The turning body of a desk gimbal needs a lower housing round its motor and boards. Positions are (x, y) from the pan axis, y to the rear, with heights above the desk. A fixed disc below ends at 11.3; a light ring 65.2 across, with a 61 mm spigot, sits on top at 54.3. A 20 mm bearing tube is centred in the floor. The chassis rests at 18.5, its front edge at y −22.1, with 2.2 mm screws at (±10, −10) and (±8, 12). Screws with 4.2 mm heads pass up into it at (±18.1, −9.6) and (±14.2, 14.7), where its underside is at 17.7. The port board, 1 mm thick, lies at 20, screwed at (±8.6, 24.4); the 8.94 × 3.26 USB-C socket on top of it ends at y 30.3. Buttons 9.2, 10.8 and 9.2 across sit at x −13.4, 0 and 13.4, 43.5 up; their strip stands at 18.5, its front at y −24.25 and the back of its foot at −22.15. A jig pin comes up through a 3 mm hole in the fixed disc at (0, −18.5), and so lines the disc's driver slots up with the screws that pass up into the chassis. Finger presses are about 2 N; 100,000 a year.

One ABS cup, injection moulded and drawn from its rim, takes all these seats without extra brackets. The wall is 2 mm. The outside grows from 62.8 across at the foot to 65.4 at the rim, which gives draft and meets the light ring; the floor starts at 11.8, 0.5 above the fixed disc.

Bosses 5 mm across carry chassis and port board. Four sleeves guide the screws that pass up into the chassis: they start 5.8 wide for the 4.2 heads and end at 17.5, 0.2 short of the chassis, so that the chassis rests on its own bosses. Webs tie the two rear sleeves to the bosses beside them. Two pairs of ribs at x ±7 hold the button strip, one pair under it and one in front; the chassis' front edge stops its foot from behind.

The floor has a 20.3 hole for the tube and a 3 mm hole for the jig pin. The button holes leave 0.2 all round, and one slide forms all three. A second slide forms the port, with a wider recess outside for the plug's grip.

CAD program (build123d, mm):

```python
"""Lower shell."""

import math
from build123d import *

DRAFT = 1
RIB_DRAFT = 0.6
PILOT = 1.75
BOSS_D = 5
PILOT_DEPTH = 6.1
BOARD_T = 1
ACCESS_D = 5.8
SLEEVE_D = 8.2
INDEX_D = 3
INDEX_Y = -18.5
CUP_Z, CUP_TOP, CUP_R, CUP_FOOT_R, CUP_CORNER, CUP_WALL = 11.8, 54.3, 32.7, 31.4, 7.5, 2
BUTTON_Z = 43.5
BUTTON_PLAY = 0.2
BUTTONS = ((-13.4, 9.2), (0, 10.8), (13.4, 9.2))  # x and diameter
STRIP_BACK = -23.25
STRIP_T = 1
STRIP_ROOT = 24
PORT_Z, PORT_MOUTH, PORT_SCREWS = 20, 30.3, ((-8.6, 24.4), (8.6, 24.4))
USB_W = 8.94
USB_H = 3.26
DECK_Z = 18.5
DECK_FRONT = -22.1
TUBE_D = 20
DOUBLER_T = 0.8
SLEEVE_TOP = DECK_Z - DOUBLER_T - 0.2
DECK_SCREWS = [(-10, -10), (10, -10), (-8, 12), (8, 12)]
POSTS = [(-18.1, -9.6), (18.1, -9.6), (-14.2, 14.7), (14.2, 14.7)]
UP = (0, 0, 1)
DOWN = (0, 0, -1)
FRONT = (0, -1, 0)
STANDING = (Align.CENTER, Align.CENTER, Align.MIN)
CUT = Mode.SUBTRACT


def slope(degrees):
    return math.tan(math.radians(degrees))


def outline(points, plane=Plane.XY):
    """A sketch through corners (u, v) or (u, v, corner radius)."""
    corners = [p[:2] for p in points]
    clockwise = sum(a[0] * b[1] - a[1] * b[0] for a, b in zip(corners, corners[1:] + corners[:1])) < 0
    with BuildSketch(plane) as sketch:
        Polygon(*(corners[::-1] if clockwise else corners), align=None)
        for u, v, radius in (p for p in points if len(p) == 3):
            fillet(sketch.vertices().sort_by_distance((u, v, 0))[0], radius)
    return sketch.sketch


def oblong(u0, u1, v0, v1, radius=0, plane=Plane.XY):
    return outline([(u, v, radius) if radius else (u, v) for u, v in ((u0, v0), (u1, v0), (u1, v1), (u0, v1))], plane)


def across(y):
    """The x-z plane at that depth; it faces the front."""
    return Plane.XZ.offset(-y)


def turned(points, mode=Mode.ADD):
    """Revolves corners (radius, z) about z."""
    revolve(outline(points, Plane.XZ), Axis.Z, mode=mode)


def peg(at, way, d, length, draft=0, mode=Mode.ADD):
    """A round boss or hole, d across where it starts; it widens along its way by the draft."""
    with Locations(Plane(origin=at, z_dir=way)):
        if draft:
            Cone(d / 2, d / 2 + length * slope(draft), length, align=STANDING, mode=mode)
        else:
            Cylinder(d / 2, length, align=STANDING, mode=mode)


def lead_in(at, way, d, size=0.3):
    """The chamfer at the mouth of a hole that runs along way."""
    peg(at, way, d + 2 * size, size * 1.2, -45, CUT)


def drafted(sketch, plane, depth, draft=RIB_DRAFT, mode=Mode.ADD):
    """Extrudes a sketch from the plane, narrowing as it goes; a negative depth goes behind the plane."""
    with BuildPart() as prism:
        extrude(sketch, abs(depth), taper=draft)
    add(plane * (prism.part if depth > 0 else prism.part.mirror(Plane.XY)), mode=mode)


def level(z):
    return Plane.XY.offset(z)


def cup(wall=0):
    """The lower shell's outside as a solid, or with its wall the room in it."""
    lean = (CUP_R - CUP_FOOT_R) / (CUP_TOP - CUP_Z)
    with BuildPart() as solid:
        turned([(0, CUP_Z + wall), (CUP_FOOT_R - wall + wall * lean, CUP_Z + wall, CUP_CORNER - wall), (CUP_R - wall, CUP_TOP), (0, CUP_TOP)])
    return solid.part


def port_opening(reach=5):
    """The way through the rear wall for a USB-C plug and its grip."""
    z = PORT_Z + BOARD_T + USB_H / 2
    with BuildPart() as opening:
        extrude(oblong(-USB_W / 2 - 0.25, USB_W / 2 + 0.25, z - USB_H / 2 - 0.25, z + USB_H / 2 + 0.25, 1.5, across(PORT_MOUTH - 1.6)), -reach)
        extrude(oblong(-6.5, 6.5, z - 3.5, z + 3.5, 2.5, across(PORT_MOUTH + 0.3)), -reach)
    return opening.part


floor = CUP_Z + CUP_WALL
with BuildPart() as shell:
    add(cup())
    add(cup(CUP_WALL), mode=CUT)
    # Bosses for chassis and port board, and the seats of the button strip
    for x, y in DECK_SCREWS:
        peg((x, y, DECK_Z), DOWN, BOSS_D, DECK_Z - floor + 0.5, DRAFT)
    for x, y in PORT_SCREWS:
        peg((x, y, PORT_Z), DOWN, BOSS_D, PORT_Z - CUP_Z, DRAFT)
    # Sleeves lead the body's screws from the floor into the chassis' posts
    for x, y in POSTS:
        peg((x, y, SLEEVE_TOP), DOWN, SLEEVE_D, SLEEVE_TOP - floor + 0.5, DRAFT)
    for post, boss in zip(POSTS[2:], DECK_SCREWS[2:]):
        drafted(oblong(0, math.dist(post, boss), -1.8, 1.8), Plane((*boss, floor - 0.5), Vector(post) - Vector(boss)), SLEEVE_TOP - floor + 0.5)
    for x in (-7, 7):
        drafted(oblong(x - 0.7, x + 0.7, -31, STRIP_BACK - STRIP_T + 0.05), level(floor - 1), STRIP_ROOT - floor)
        drafted(oblong(x - 0.7, x + 0.7, -26, DECK_FRONT - 0.3), level(floor - 1), DECK_Z - floor + 1)
    add(cup(), mode=Mode.INTERSECT)
    for x, y in DECK_SCREWS:
        peg((x, y, DECK_Z), DOWN, PILOT, PILOT_DEPTH - 0.7, mode=CUT)
    for x, y in PORT_SCREWS:
        peg((x, y, PORT_Z), DOWN, PILOT, PILOT_DEPTH, mode=CUT)
    for x, y in POSTS:
        peg((x, y, CUP_Z), UP, ACCESS_D, SLEEVE_TOP - CUP_Z, -3, CUT)
        lead_in((x, y, CUP_Z), UP, ACCESS_D, 0.5)
    peg((0, INDEX_Y, CUP_Z), UP, INDEX_D, CUP_WALL, mode=CUT)
    peg((0, 0, CUP_Z), UP, TUBE_D + 0.3, CUP_WALL, mode=CUT)
    lead_in((0, 0, floor), DOWN, TUBE_D + 0.3, 0.5)
    for x, d in BUTTONS:
        peg((x, -20, BUTTON_Z), FRONT, d + 2 * BUTTON_PLAY, 15, mode=CUT)
    add(port_opening(), mode=CUT)

result = shell.part
```
